We need the soft end of an adjustable stop bolt, 6,000 a year. It meets a flat metal face at the end of every stroke of an air slide.

Datum: the end face of the M8 × 1 bolt, which is 6.6 across inside its chamfer. In it is a hole 3.5 wide and 3.5 deep, which widens to 4.5 from 1.4 below the face. The soft piece must fasten itself there and be replaceable.

Each stop brings 0.055 J, while the air goes on pushing with 113 N at 5 bar or 158 N at 7 bar. The force must not pass 410 N.

The bolt, with the piece on it, is screwed through an M8 × 1 thread from behind. In use up to 1 mm of the piece may sit in a recess 8.5 across, and it must not jam there when squeezed. Temperature -10 to 60 °C, with some oil.

Polyurethane combines damping with wear resistance, and a moulding can include its own fastening.

The head is 6.4 mm across, so it passes the 6.9 mm core of the M8 × 1 thread and rests fully on the bolt's end face. It is 3 mm thick. If it gives 0.9 at 5 bar, it takes in 0.055 + 113 × 0.0009 = 0.157 J, and a straight spring line then peaks near 350 N. At 7 bar the same line, 387 N per mm, gives 158 + √(158² + 2 × 387 × 55) = 418 N at 1.08 mm, which is 2% over the 410 N limit. The peak at 7 bar has to be tested against that limit; if it is over, the polyurethane must be 15% softer, which brings the sum to 405 N at 1.23 mm.

Squeezed to 2.1 mm at constant volume, the head grows to 6.4 × √(3 / 2.1) = 7.7 mm on average, inside the 8.5 mm recess. At 7 bar it grows to 8.0 mm on average, or 8.3 mm if softer. But it bulges most at half its height, which is still within the recess: if friction holds its ends at 6.4 mm, a barrel of the same volume is 8.8 mm wide there, or 9.2 mm if softer, and touches the 8.5 mm wall. So the test must also show that it doesn't jam there.

A 3.5 mm stem ends in a 4.3 mm barb that snaps behind the 1.4 mm web with 0.1 of play. The barb tapers to 2.7 to enter, and stops 0.2 above the hole's floor. The striking edge is rounded by 0.6.

The model, in FreeCAD:

```python
"""Stopper tip."""

import FreeCAD as App
import Part
from FreeCAD import Vector

EDGE = 0.3  # the straight land of the barb; twice this rounds the striking edge
BARB, BARB_L = 0.4, 1.8  # how far the barb stands out from the stem, and its length
TIP_D, TIP_OUT = 6.4, 3  # polyurethane of 90 Shore A: a stop of the rated energy at 5 bar squeezes it by 0.9, with 340 N
TIP_POCKET_D = 3.5
TIP_WEB = 1.4
TIP_PLAY = 0.1


def turned(profile):
    """The half section (radius, z) of a round piece."""
    points = [Vector(r, 0, z) for r, z in profile]
    return Part.Face(Part.makePolygon(points + points[:1]))


d = TIP_D
thick = TIP_OUT
hole_d = TIP_POCKET_D
web = TIP_WEB + TIP_PLAY

stem, end = hole_d / 2, -web - BARB_L
half = turned([(0, end), (stem - BARB, end), (stem + BARB, -web - EDGE), (stem + BARB, -web), (stem, -web), (stem, 0), (d / 2, 0), (d / 2, thick), (0, thick)])
bumper = half.revolve(Vector(0, 0, 0), Vector(0, 0, 1), 360)
rim = [e for e in bumper.Edges if isinstance(e.Curve, Part.Circle) and abs(e.CenterOfMass.z - thick) < 1e-4]
bumper = bumper.makeFillet(2 * EDGE, rim)

result = bumper
Part.show(result)
```
